- Job: carries the guide rail on which a 3D printer's two print heads run left and right.
- Datum: the middle of the beam's length, on the rail's centre line.
- Two end plates hold it from behind, each with M5 screws at 214 and 232 from the datum.
- The rail, 560 long and 12 wide, lies in front, its back 20 ahead of the plates. Its M3 screws stand at 37.5, 87.5, 162.5, 212.5 and 262.5 on both sides.
- Motor brackets begin 297 from the datum on each side. Up and down, 17 is free from the centre line.
- Load: two heads of 0.7 kg, at worst both near the middle. Sag must stay under 0.1 mm.
- Dry room, up to 30 °C. 800 a year.

The beam needs a flat front, a flat back and threads at many places along both. A 20 × 20 slotted profile in 6063-T6 gives all of that as bought: nuts sit in its slots wherever a screw falls, so nothing is drilled. It also fills the 20 between plates and rail exactly.

I saw it to 580. That carries the whole 560 rail with 10 to spare at each end, and stops 7 short of the motor brackets.

The section's second moment is about 7,300 mm⁴. Both heads at mid-span weigh 14 N, and the inner screws are 428 apart, so it sags 14 × 428³ / (48 × 70,000 × 7,300) = 0.045 mm, before counting the steel rail's help. Black anodising protects the surface.

The part in CadQuery (millimetres):

```python
"""X beam, drawn upright: its length runs along Z, and the origin is at mid-length in the centre of the section, not on the rail."""

import cadquery as cq

BAR_EDGE = 1.5
BEAM = 20
BEAM_CORE = 4.2
BEAM_SLOT = [(3.1, 10), (3.1, 8.2), (5.5, 8.2), (5.5, 6.6), (2.8, 3.9)]  # half a slot: across, from the centre
BEAM_L = 580

slot = (
    cq.Workplane("XY")
    .polyline([(-x, y) for x, y in BEAM_SLOT] + BEAM_SLOT[::-1])
    .close()
    .extrude(BEAM_L / 2, both=True)
)

beam = (
    cq.Workplane("XY")
    .box(BEAM, BEAM, BEAM_L)
    .edges("|Z")
    .fillet(BAR_EDGE)
    .faces(">Z")
    .workplane(origin=(0, 0, 0))
    .hole(BEAM_CORE)
)
for i in range(4):
    beam = beam.cut(slot.rotate((0, 0, 0), (0, 0, 1), 90 * i))

result = beam
```
